This part guides and stops the moving disc holder of a spring check, and holds the check together as a module. Heights run downstream from the seat's upstream face.

- Seat: spigot 27 mm across to z 10.9; O-ring on a step that ends at z 7.4, where the cage closes it off; two opposite lugs, 6 mm wide, 30.4 mm across, z 9.4 to 10.9. The module must open by hand, without tools, yet not by itself.
- Holder: 26.4 mm across, back face at z 17.2 when shut, lift 6 mm; stem 6 mm, tapering to 5.8 mm at z 27.5.
- Spring: 13 mm long when shut, from z 16.5. Two versions, 13.2 to 15 mm and 17.9 to 20.5 mm across.
- Room: bore 34 mm, length to z 32.
- Load: 56 N downstream at rated flow, while water passes freely round the holder.
- Water to 70 °C.
- Two per valve, 40,000 a year.

Water has to leave sideways round the holder and then go straight on, so the cage is a ring with four legs 4 mm wide, joined by four arms to a hub. It is moulded in acetal, which lets the stem slide without grease. The inside narrows from 27.3 to 26.85 mm, so the core draws out at the open end and the holder still runs clear.

The arms are 2.5 mm thick and start at z 29.5, where the spring ends. The hub, 10 mm across, fits inside both springs. It reaches back to z 23.2 and stops the holder after exactly 6 mm. Its bore, 6.35 to 6.15 mm, guides the stem with about 0.2 mm all round. Each arm carries 14 N; built in at both ends over 8.4 mm, that is about 16 MPa.

The ring has two gates for the seat's lugs and, 45° on, two pockets 0.5 mm deep. The spring seats the lugs there, so opening takes a press and a twist.

CAD program (OpenSCAD, mm):

```openscad
// Check cage.

$fn = 96;
eps = 0.01;

MOULD_DRAFT = 0.6;  // of mouldings: draft,
MOULD_R = 0.4;      // and radius of inside corners
MODULE_L = 32;
MODULE_D = 33.8;
LIFT = 6;
SEAT_STEP = 7.4;
SEAT_LIP = 11.3;
LOCK_Z = 9.4;
LOCK_W = 6;
LOCK_D = 30.4;
LOCK_PLAY = 0.15;
LOCK_ANGLE = 67;
LOCK_TWIST = 45;
LOCK_POCKET = 0.5;  // out of the valve the spring seats the lugs this deep: press and twist to open
CAGE_ID = 27.3;
LEG_W = 4;
SPIDER_T = 2.5;
HUB_D = 10;
DISC_BITE = 0.3;
CHECK_DISC_T = 2;
HOLDER_T = 4.2;
HOLDER_STEM = 6;
DISC_FACE = SEAT_LIP - DISC_BITE;
HOLDER_BACK = DISC_FACE + CHECK_DISC_T + HOLDER_T;

// half a section, from (diameter, z) points
function section(points) = [for (p = points) [p[0] / 2, p[1]]];

// an arc of radius r in place of corner b, on the way from a to c
function rounded(a, b, c, r, steps = 12) =
    let (
        u = (a - b) / norm(a - b),
        v = (c - b) / norm(c - b),
        half = acos(u * v) / 2,
        centre = b + (u + v) / norm(u + v) * r / sin(half),
        start = b + u * r / tan(half) - centre,
        from = atan2(start[1], start[0]),
        sweep = sign(cross(-u, v)) * (180 - 2 * half)
    )
    [for (i = [0 : steps])
        let (angle = from + sweep * i / steps)
        centre + r * [cos(angle), sin(angle)]];

CAGE_INSIDE = [
    [CAGE_ID, SEAT_STEP + LOCK_PLAY],
    [CAGE_ID - 0.45, MODULE_L - SPIDER_T - 1.5],
    [CAGE_ID - 3.5, MODULE_L - SPIDER_T],
    [HUB_D, MODULE_L - SPIDER_T],
    [HUB_D - 0.3, HOLDER_BACK + LIFT],
    [HOLDER_STEM + 0.35, HOLDER_BACK + LIFT],
    [HOLDER_STEM + 0.15, MODULE_L]
];

// the round envelope, with the inside corners under the spider rounded
module envelope() {
    points = section(concat(CAGE_INSIDE, [
        [MODULE_D - 3, MODULE_L],
        [MODULE_D - 0.7, MODULE_L - 2],
        [MODULE_D - 0.1, SEAT_STEP + LOCK_PLAY]
    ]));
    rotate_extrude($fn = 192)
        polygon([for (i = [0 : len(points) - 1])
            each points[i][1] == MODULE_L - SPIDER_T
                ? rounded(points[i - 1], points[i], points[i + 1], MOULD_R)
                : [points[i]]]);
}

// four legs and arms, and the hub, drafted over height h
module spider(h) {
    inset = h * tan(MOULD_DRAFT);
    hub_r = HUB_D / 2 + 0.5;
    corner_x = sqrt(pow(hub_r, 2) - pow(LEG_W / 2, 2));  // where an arm leaves the hub

    for (angle = [0, 90])
        rotate(angle)
            linear_extrude(height = h, scale = [1 - inset / MODULE_D, 1 - 2 * inset / LEG_W])
                square([2 * MODULE_D, LEG_W], center = true);

    cylinder(h = h, r1 = hub_r, r2 = hub_r - inset);

    // the draft rounds the corners between arms and hub
    for (angle = [0 : 90 : 270])
        rotate(angle)
            difference() {
                linear_extrude(height = h - eps)
                    polygon([[0, 0], [corner_x, -LEG_W / 2], [corner_x, LEG_W / 2]]);
                for (side = [-1, 1])
                    translate([corner_x, side * LEG_W / 2, 0])
                        cylinder(h = h, r1 = 0, r2 = inset);
            }
}

// room for the seat's two lugs
module lugs(width, angle) {
    intersection() {
        circle(r = LOCK_D / 2 + 0.2, $fn = 192);
        rotate(angle)
            square([MODULE_D, width], center = true);
    }
}

module cage() {
    difference() {
        intersection() {
            union() {
                // runs past the top, where the envelope ends it
                translate([0, 0, LOCK_Z - eps])
                    spider(MODULE_L - LOCK_Z + 1);
                cylinder(h = LOCK_Z, r = MODULE_D);
            }
            envelope();
        }
        // gates for the seat's lugs
        linear_extrude(height = LOCK_Z + eps)
            lugs(LOCK_W + 0.5, LOCK_ANGLE - LOCK_TWIST);
        // and their pockets
        translate([0, 0, LOCK_Z - LOCK_POCKET])
            linear_extrude(height = LOCK_POCKET + eps)
                lugs(LOCK_W + 0.3, LOCK_ANGLE);
    }
}

cage();
```
